Two circuit boards of a quadcopter are stacked on four M3 screws, and this spacer keeps them apart at one screw.

- Both boards have 3.2 mm holes.
- Sockets stand 2.9 mm up from the lower board and hang 2.9 mm down from the upper one. They must not touch, wherever they sit. The lower board also needs air over its power transistors.
- A nut at the top of the stack clamps everything lightly.
- The motors shake the frame at up to 417 Hz. A gyro higher in the stack should feel as little of that as possible.
- Nothing may scratch or short the tracks round the holes.
- 1,200 a year.

Two sockets face to face need 5.8 mm. I make the spacer 7 mm long, which leaves 1.2 mm between them at worst and more air elsewhere.

A metal or hard nylon spacer would pass the shaking straight on to the gyro. TPU is soft enough to damp some of it and still holds the boards under a lightly tightened nut. It also insulates, and doesn't mark the boards. How much of the shaking it takes out must be measured in flight.

The spacers alone can't keep the shaking from the gyro. Its board is the top one, and the hard nut presses straight on it, so the steel screw carries the shaking past the spacers. Before the stack is built, that board needs 4 mm holes with soft M3 grommets, whose flanges hold it off screw and nut.

The shape is a plain hexagon, 5.5 mm across flats like an M3 nut, with a 3.2 mm bore for the screw. As it has one section from end to end, it is cut to length from extruded tube, and needs no mould. Hexagonal TPU tube isn't a stock section, so it needs a die of its own. A year's spacers use only 8.4 m, so I order one run to last for years.

The model, in build123d:

```python
"""Long board spacer. Soft, to damp the shaking that comes up through it."""

from build123d import *

M3_CLEAR = 3.2
SLEEVE_LONG = 7
M3_FLATS = 5.5
length = SLEEVE_LONG

with BuildPart() as spacer:
    with BuildSketch():
        RegularPolygon(M3_FLATS / 2, 6, major_radius=False)
    extrude(amount=length)
    Hole(M3_CLEAR / 2)

result = spacer.part
```
